- Turns one driven wheel of an 845 kg robot at 45 rpm. All places are measured inward from the tyre's middle plane.
- Wheel hub: 0 to 119 mm. Outer bearing ring: 119 to 168. Spacer: 168 to 194. Chain sprocket: 194 to 254. Inner bearing ring: 280 to 329. All have 40 mm bores; the spacer's widens to 49 mm over the 9 mm next to the sprocket, for the key's end.
- Hub and sprocket have keyways for 12 × 8 mm keys.
- Hub, outer ring, spacer and sprocket must be held endwise, and tightened from the wheel's side.
- It is raised into its leg through slots 56 mm wide.
- Tyre load: 2.6 kN normally, 5.3 kN at worst, with 4 kN fore and aft from a kerb. Torque: 310 N m, 560 at the peak.
- Wet and muddy outside the seals.
- 80 a year.

The wheel overhangs the outer bearing's middle by 149 mm. At worst √(5.3² + 4²) = 6.6 kN bend the shaft there with 0.99 kN m, or 157 MPa in 40 mm. The normal load gives 62 MPa, reversed at each turn, and the peak torque adds 45 MPa of shear. I take heat-treated 42CrMo4, turned, keyseated and ground on its seats.

A 50 mm collar, 26 mm long, fills the gap between inner ring and sprocket and is the stop for the whole stack. It passes the 56 mm slots. On the wheel's side an M20 end takes a nut. The 40 mm seat ends 2 mm inside the hub's face, so the nut's washer presses on the hub and not on the shaft.

Both keyseats are 70 mm long, 58 of them straight. The sprocket's seat starts 5 mm inside the collar, so the key's straight part covers nearly all of the 60 mm sprocket. Centre holes at both ends serve the grinding. The grinding wheel can't reach into a sharp corner beside the collar, and the radius that it would leave there can hold the sprocket off its stop. So both corners have an undercut, 2.5 mm wide and 0.3 mm deep. Its own corner gets a radius of 0.3 mm at most, which stays below the seat and clears even a sharp-edged bore. The tyre load bends the shaft there less than a third as hard as at the outer bearing.

The model, in build123d:

```python
"""Axle. Z runs outward along it from the tyre's middle plane, so places inward of that plane are negative."""

from math import radians, tan
from build123d import *

COLUMN_IN = -278
SPROCKET_U = COLUMN_IN + 24
SPROCKET_L = 60
AXLE_D, AXLE_COLLAR_D, AXLE_STUB_D, AXLE_KEY = 40, 50, 20, (12, 8)
UCF_RING = (2, 51, 53)
AXLE_PLAY = 0.02
HUB_OUT = 0
AXLE_END = 33
AXLE_KEYS = [(SPROCKET_U + SPROCKET_L / 2, 70), (-50, 70)]  # middle, length; the first bears over 58 of the sprocket's 60 mm
CENTRE_DEPTH = 4  # of the centre holes


def outline(points, radii=0, plane=Plane.XY):
    """A polygon on a plane; radii rounds its corners, all alike or one by one."""
    with BuildSketch() as shape:
        Polygon(*points, align=None)
        for point, r in zip(points, radii if isinstance(radii, list) else [radii] * len(points)):
            if r:
                fillet(shape.vertices().sort_by_distance((*point, 0))[0], r)
    return plane * shape.sketch


def stepped(start, steps, edge=1):
    """Radius and height along a turned outside: steps are (diameter, end), and each free edge is chamfered."""
    line, sizes = [], [0, *(d for d, _ in steps), 0]
    for k, (d, end) in enumerate(steps):
        r = d / 2
        line += [(r - edge, start), (r, start + edge)] if d - sizes[k] > 2 * edge else [(r, start)]
        line += [(r, end - edge), (r - edge, end)] if d - sizes[k + 2] > 2 * edge else [(r, end)]
        start = end
    return line


def half_section(outside, bore=None):
    """What is revolved about Z: between an outside and a bore, or the axis."""
    return outline(outside + (bore or [(0, outside[0][1]), (0, outside[-1][1])])[::-1], plane=Plane.XZ)


def keyseat(diameter, key, middle, length):
    """The floor of a DIN 6885 keyseat on the +x side of a shaft along Z."""
    with BuildSketch() as seat:
        SlotOverall(length, key[0], rotation=90)
    return Plane.YZ.offset(keyseat_floor(diameter, key)) * Pos(0, middle) * seat.sketch


def keyseat_floor(diameter, key):
    return diameter / 2 - (key[1] - 3)


def at(x, y, z, way=(0, 0, 1)):
    """A place whose z points the given way."""
    return Plane((x, y, z), z_dir=way).location


DOWN = (0, 0, -1)
STANDING = (Align.CENTER, Align.CENTER, Align.MIN)


def centre_holes(line):
    """The 60 degree cones in both ends of a shaft."""
    with BuildPart() as cones:
        with Locations(at(0, 0, line[0][1]), at(0, 0, line[-1][1], DOWN)):
            Cone(CENTRE_DEPTH * tan(radians(30)), 0, CENTRE_DEPTH, align=STANDING)
    return cones.part


def relief(d, start, width):
    """What a thread's relief or an undercut takes out of a shaft."""
    return half_section([(d, start), (d, start + width)], [(d / 2, start), (d / 2, start + width)])


AXLE_SHOULDER, AXLE_RELIEF = HUB_OUT - 2, (16.4, 6)  # DIN 76 relief of the M20 thread: diameter, width
AXLE_SEAT = AXLE_D - AXLE_PLAY
AXLE_UNDERCUT = (AXLE_SEAT - 2 * 0.3, 2.5)  # on both sides of the collar, for grinding: diameter, width; drawn square, corner radius 0.3 at most
AXLE_LINE = stepped(COLUMN_IN - UCF_RING[1] - 4, [(AXLE_SEAT, COLUMN_IN - UCF_RING[0]), (AXLE_COLLAR_D, SPROCKET_U), (AXLE_SEAT, AXLE_SHOULDER), (AXLE_STUB_D, AXLE_END)], 1.5)

with BuildPart() as axle:
    revolve(half_section(AXLE_LINE), Axis.Z)
    add(centre_holes(AXLE_LINE), mode=Mode.SUBTRACT)
    revolve(relief(AXLE_RELIEF[0], AXLE_SHOULDER, AXLE_RELIEF[1]), Axis.Z, mode=Mode.SUBTRACT)
    for start in (COLUMN_IN - UCF_RING[0] - AXLE_UNDERCUT[1], SPROCKET_U):
        revolve(relief(AXLE_UNDERCUT[0], start, AXLE_UNDERCUT[1]), Axis.Z, mode=Mode.SUBTRACT)
    for middle, length in AXLE_KEYS:
        extrude(keyseat(AXLE_D, AXLE_KEY, middle, length), 10, mode=Mode.SUBTRACT)

result = axle.part
```
